- 20,000 a year: a catch that holds the two handles of a hand tool shut in a bag and swings aside by hand.
- Datum: the hinge axis, across the front handle's tip.
- The hinge is a 2.2 mm hole through each of the handle's two walls. The walls' outer faces are 19 mm apart and the inner ones 12.8 mm.
- A soft cover makes the front handle 24 mm wide there. It has eyes in line with the holes, flared at the outside.
- The rear handle is 22 mm wide. When shut, its notch holds the catch 44.3 mm from the datum.
- The handles press apart with about 3 N at the catch, plus knocks.
- It must go on after the cover, without loose fasteners.
- Rain and wet hands.

With no fasteners allowed, the catch should be its own hinge and its own spring. A single 2 mm spring-steel wire does this: its two ends are turned inward, sprung apart over the cover and let snap into the holes. They finish 11 mm apart, so each passes through its wall and 0.9 mm beyond.

The legs are 27 mm apart between centres, 25 mm inside. That clears the cover by 0.5 mm a side and the rear handle by 1.5 mm. The cross bar lies 44.3 mm from the hinge, where the notch holds it.

The outer corners have a 9 mm radius. The bends at the hinge have 4 mm, or 3 mm inside, which is 1.5 wire thicknesses and safe to bend. Nickel plating protects the wire from rain and handling.

CAD program (CadQuery, mm):

```python
"""Lock loop."""

import cadquery as cq

LOOP_WIRE = 2
LOOP_LENGTH = 44.3
LOOP_HALF = 13.5
LOOP_R = 9
LOOP_BEND = 4
LOOP_TIP = 5.5

path = (
    cq.Workplane("XY")
    .moveTo(0, -LOOP_TIP)
    .lineTo(0, -LOOP_HALF + LOOP_BEND)
    .tangentArcPoint((LOOP_BEND, -LOOP_HALF), relative=False)
    .lineTo(LOOP_LENGTH - LOOP_R, -LOOP_HALF)
    .tangentArcPoint((LOOP_LENGTH, -LOOP_HALF + LOOP_R), relative=False)
    .lineTo(LOOP_LENGTH, LOOP_HALF - LOOP_R)
    .tangentArcPoint((LOOP_LENGTH - LOOP_R, LOOP_HALF), relative=False)
    .lineTo(LOOP_BEND, LOOP_HALF)
    .tangentArcPoint((0, LOOP_HALF - LOOP_BEND), relative=False)
    .lineTo(0, LOOP_TIP)
    .wire()
)

result = (
    cq.Workplane("XZ", origin=(0, -LOOP_TIP, 0))
    .circle(LOOP_WIRE / 2)
    .sweep(path)
)
```
